A derailleur cage hangs from its outer link on this pivot, which must leave the link free to swing 45° for 100,000 shifts. The cage's two ears are 1.2 mm steel with outside faces 18.5 mm apart; the front ear has a 4.05 mm hole and the rear one 3.6 mm, and between them sits a 15.7 mm long eye with dry bushes of 4 mm bore. About 150 N acts across the pivot in rain and road salt. The joint is never opened again, and 100,000 are made a year.

The bushes' bore sets the shank at 3.96 mm, ground. Strength is no issue: 150 N over two ears is 75 / (3.5 × 1.2) = 18 MPa of bearing pressure, even on the 3.5 mm tail that I give it.

The danger is in closing the joint, because setting a plain rivet would pull the thin ears in on the eye. So the shank ends in a shoulder that bears on the inside of the rear ear, 17.3 mm from the head's seat. That holds the ears 16.1 mm apart inside and leaves the eye 0.2 mm each side. Only a 3.5 mm tail passes through. It is hollow, 2.5 mm inside, so it rolls over to 5.2 mm with little force. The head is flat, 6.3 mm across and 0.8 mm high. I cold-head it in 304 stainless, which is soft enough to roll and needs no plating.

The part in CadQuery (millimetres):

```python
"""Upper rivet."""

import cadquery as cq

RIVET_D = 3.96
RIVET_HEAD_D = 6.3
RIVET_HEAD_H = 0.8
RIVET_TAIL_D = 3.5
RIVET_BORE_D, RIVET_BORE_L, RIVET_ROLL_D, RIVET_ROLL_H = 2.5, 0.6, 5.2, 0.7
T = 1.2
EAR_FRONT = 4.5
UPPER_EAR_REAR = 23  # outside face of the rear ear, as EAR_FRONT is of the front one
UPPER_GRIP = UPPER_EAR_REAR - EAR_FRONT

grip = UPPER_GRIP
floor, end = RIVET_BORE_L - grip, -grip - RIVET_ROLL_H
corners = [
    # the hollow tail, rolled over at the depth of the grip
    (0, floor),
    (RIVET_BORE_D / 2, floor),
    (RIVET_BORE_D / 2, end),
    (RIVET_ROLL_D / 2, end),
    (RIVET_ROLL_D / 2, -grip),
    (RIVET_TAIL_D / 2, -grip),
    # the shoulder and the shank
    (RIVET_TAIL_D / 2, T - grip),
    (RIVET_D / 2, T - grip),
    # a flat head that bears on Z = 0
    (RIVET_D / 2, 0),
    (RIVET_HEAD_D / 2, 0),
    (RIVET_HEAD_D / 2, RIVET_HEAD_H),
    (0, RIVET_HEAD_H),
]

piece = cq.Workplane("XZ").polyline(corners).close().revolve(360, (0, 0, 0), (0, 1, 0))

# rounded head
piece = piece.edges(cq.selectors.RadiusNthSelector(-1)).edges("<Z").fillet(0.2)
piece = piece.faces(">Z").edges("%CIRCLE").fillet(0.3)

# rounded bore floor and rolled end
piece = piece.edges(cq.selectors.NearestToPointSelector((0, 0, floor))).fillet(0.5)
piece = piece.faces("<Z").edges("%CIRCLE").fillet(0.5)

result = piece
```
